The plastic cover round a robot's base needs a fixing point on the right, just outside the drive wheel. Datum: the base plate's top, with x outward from the robot's middle and y rearward from the wheel's axis.

- Take two M4 screws from outside at y 40, heights 24 and 124 mm. The cover's parts bear on the plane x = 219. The screws reach in to x = 215.
- The plate offers two M4 threads at x 200, y 97 and 116. Its edge is cut away for the wheel up to y 82.5.
- The wheel is 165 mm in diameter, with its axis 44.5 mm up and its outer face at x = 207. Turning screw heads reach x = 213 within 35 mm of the axis.
- Withstand 100 N sideways on the cover, shared by both screws.
- 200 a year; wet floors.

The plate is missing exactly where the cover's screws are, so the bracket stands behind the wheel and reaches forward past its outer face. One piece of 4 mm steel, laser-cut and folded once, does this.

The upright web lies between x 215 and 219. That leaves 8 mm to the tyre and about 2 mm to the turning screw heads. The M4 holes are tapped in the sheet itself, because a nut behind them would use up that space.

The foot is 37 mm long and lies wholly on the plate. The load gives 50 × 124 + 50 × 24 = 7,400 N·mm. Through the foot's two holes 28 mm of width remains, so the stress, if evenly spread, is 7,400 / 75 = 99 MPa, well under the steel's 235.

Ahead of the foot the web's lower edge is raised to 11 mm, clear of the bend. Zinc plating keeps rust away.

The part in build123d (millimetres):

```python
"""Right side bracket."""

import math
from build123d import *

CLEAR = {3: 3.4, 4: 4.5, 5: 5.5, 6: 6.6, 8: 9}  # clearance holes, ISO 273 medium
HALF_W = 225
SHELL_T = 4
SHELL_X = HALF_W - SHELL_T
SHELL_SCREW_Z = (62, 162)
SIDE_SCREW_Y = 40
TONGUE_T = 2
BASE_T = 8
PLATE_Z = 30
PLATE_TOP = PLATE_Z + BASE_T
SIDE_BRACKET_T, SIDE_FOOT = 4, [(200, 97), (200, 116)]


def level(z):
    """Sketch plane in x and y; it faces up."""
    return Plane.XY.offset(z)


def across(y):
    """Sketch plane in x and z; it faces the front."""
    return Plane.XZ.offset(-y)


def along(x):
    """Sketch plane in y and z; it faces right."""
    return Plane.YZ.offset(x)


def outline(plane, corners):
    """A polygon through (u, v) or (u, v, radius)."""
    turn = sum(a[0] * b[1] - b[0] * a[1] for a, b in zip(corners, [*corners[1:], corners[0]]))
    with BuildSketch(plane) as sketch:
        Polygon(*[c[:2] for c in (corners if turn > 0 else corners[::-1])], align=None)
        for u, v, radius in (c for c in corners if len(c) == 3):
            fillet(sketch.vertices().sort_by_distance((u, v, 0))[0], radius)
    return sketch.sketch


def offset_line(line, distance):
    """The corners of a line moved to its left; their radii stay concentric."""
    points = [Vector(p[:2]) for p in line]
    lefts = [(b - a).normalized().rotate(Axis.Z, 90) for a, b in zip(points, points[1:])]
    moved = []
    for corner, point, a, b in zip(line, points, [lefts[0], *lefts], [*lefts, lefts[-1]]):
        point += (a + b) * (distance / (1 + a.dot(b)))
        moved.append((point.X, point.Y, *(r - math.copysign(1, a.cross(b).Z) * distance for r in corner[2:])))
    return moved


def bent(plane, line, thickness):
    """The section of a bent sheet: one face runs along line, and the sheet lies to its left (right, if negative)."""
    return outline(plane, [*line, *offset_line(line, thickness)[::-1]])


def holes(plane, spots, d, depth, mode=Mode.SUBTRACT):
    """Round holes or bosses, from a plane into what lies behind it."""
    with BuildSketch(plane) as sketch:
        with Locations(*spots):
            Circle(d / 2)
    extrude(sketch.sketch, amount=-depth, mode=mode)


side = 1

t, x, (low, high) = SIDE_BRACKET_T, side * (SHELL_X - TONGUE_T), (z - PLATE_TOP for z in SHELL_SCREW_Z)
y0, y1, foot = SIDE_SCREW_Y - 12, SIDE_FOOT[1][1] + 9, SIDE_FOOT[0][1] - 9
web = [(y0, 2 * t + 3, 4), (foot, 2 * t + 3), (foot, 2 * t), (y1, 2 * t), (y1, 42, 4), (y0 + 26, 56, 15), (y0 + 26, high + 10, 4), (y0, high + 10, 4)]
with BuildPart() as bracket:
    extrude(outline(along(x), web), amount=-side * t)
    extrude(bent(across(y1), [(x - side * 31, 0), (x, 0, 2 * t), (x, 20)], side * t), amount=y1 - foot)
    holes(along(x), [(SIDE_SCREW_Y, low), (SIDE_SCREW_Y, high)], 4, side * t)
    holes(level(t), [(side * u, v) for u, v in SIDE_FOOT], CLEAR[4], t)

result = bracket.part
```
